Design the mount that holds a removable metal bowl on a spin coater's deck and lets the spindle through. Heights in mm from the deck's outer face, on the spindle's axis.

- Deck: 1.5 steel sheet, painted but left bare under the mount, 20 mm hole, three 3.4 holes on a 29.5 circle; M3 × 5 screws from below.
- Bowl neck: 38.8 inside, underside of its top at 7.5, inner corner radius 2.4, sheet 0.6, central hole 28.5.
- A hand-turned M28 × 1 ring nut, 5 high, clamps the neck.
- Spindle 14 across, at 8,500 rpm.
- A slinger turns above: underside at 18, with a rim 22.5 inside reaching down to 15.5.
- Under the deck a foam gasket, 17 bore and 32 outside, notched round the screw heads, closes the gap down to the bearing housing and keeps vapour out of the case.
- Load: 30 N sideways on the bowl, 52.5 up; 19 N of lift at the nut.
- The bowl must be earthed through this part.
- Resist and acetone must not get through to the case.
- Output: 500 a year.

The mount must conduct, resist solvents and carry a fine thread that is used daily. Stainless 303, turned and passivated, does this without a coating that would insulate the bowl.

A spigot 19.6 across centres it in the deck. The body is 38.4 across, 0.2 a side inside the neck, with its shoulder at 7.5. A 2.2 bevel clears the neck's inner radius, so the bowl lands on the shoulder.

The M28 × 1 thread runs up to 13.5, with a relief at its foot so that the nut can tighten fully.

The three screw holes are blind. Thread 4.3 deep takes 3.5 of screw, and about 1 mm of metal stays under the shoulder, so liquid finds no way down them.

Inside the thread a lip, 17 bore and 19.5 outside, rises to 16.5. That puts its top 1 mm above the slinger's rim with 1.5 gaps. The surface round the lip falls 0.5 outward, so drips run off into the bowl.

The model, in CadQuery:

```python
"""Bowl collar. Centres the bowl's neck and earths it on the shoulder under its thread; it is screwed to the cover, the case's deck, from inside."""

import cadquery as cq

PITCH = {3: 0.5, 4: 0.7, 5: 0.8, 26: 1.5, 28: 1}
COVER_T = 1.5
COVER_HOLE = 20
EDGE = 0.3  # broken edges
DRILL_POINT = 0.3  # its height to its diameter
SPINDLE_D = 14
COLLAR_D, COLLAR_H, COLLAR_BORE, COLLAR_EDGE = 38.4, 7.5, SPINDLE_D + 3, 2.2
COLLAR_PCD = 29.5
COLLAR_TAP = 4.3
COLLAR_THREAD, COLLAR_THREAD_TOP, THREAD_LEAD = 28, 13.5, 0.6  # M28 x 1
COLLAR_RELIEF_D, COLLAR_RELIEF_W = 26.4, 1.5
COLLAR_LIP_D, COLLAR_LIP_H, DRIP_FALL = 19.5, 16.5, 0.5  # the top falls outward
COLLAR_SPIGOT_D, COLLAR_SPIGOT_H = COVER_HOLE - 0.4, COVER_T


def bevel(d, z, across, along):
    """The two corners of a chamfer where diameter d meets the face at z: on the face, then on the diameter."""
    return [(d / 2 + across, z), (d / 2, z + along)]


def tap_drill(d, depth):
    """The room of a blind tapped hole below z = 0: thread, three pitches of core hole, drill point."""
    core, floor = (d - PITCH[d]) / 2, depth + 3 * PITCH[d]
    section = [(0, 0), (d / 2, 0), (d / 2, -depth), (core, -depth), (core, -floor), (0, -floor - 2 * DRILL_POINT * core)]
    return cq.Workplane("XZ").polyline(section).close().revolve(360, (0, 0), (0, 1))


LIP_FOOT = COLLAR_THREAD_TOP + DRIP_FALL
COLLAR_TOP = [(COLLAR_LIP_D / 2, COLLAR_LIP_H), (COLLAR_LIP_D / 2, LIP_FOOT),
              *bevel(COLLAR_THREAD, COLLAR_THREAD_TOP, -THREAD_LEAD, -THREAD_LEAD),
              (COLLAR_THREAD / 2, COLLAR_H + COLLAR_RELIEF_W), (COLLAR_RELIEF_D / 2, COLLAR_H + COLLAR_RELIEF_W),
              (COLLAR_RELIEF_D / 2, COLLAR_H),
              *bevel(COLLAR_D, COLLAR_H, -COLLAR_EDGE, -COLLAR_EDGE)]
COLLAR_FOOT = [*bevel(COLLAR_SPIGOT_D, -COLLAR_SPIGOT_H, -EDGE, EDGE), (COLLAR_SPIGOT_D / 2, 0), *bevel(COLLAR_D, 0, -EDGE, EDGE)]

collar = (
    cq.Workplane("XZ")
    .polyline([*COLLAR_TOP, *COLLAR_FOOT[::-1], (COLLAR_BORE / 2, -COLLAR_SPIGOT_H), (COLLAR_BORE / 2, COLLAR_LIP_H)])
    .close()
    .revolve(360, (0, 0), (0, 1))
    .edges("%CIRCLE")
    .edges(cq.selectors.BoxSelector((-1, -1, LIP_FOOT - 0.1), (1, 1, LIP_FOOT + 0.1)))
    .fillet(0.5)
)

drill = tap_drill(3, COLLAR_TAP).rotate((0, 0, 0), (1, 0, 0), 180).val()
drills = cq.Workplane("XY").polarArray(COLLAR_PCD / 2, 90, 360, 3).eachpoint(lambda place: drill.moved(place))

result = collar.cut(drills)
```
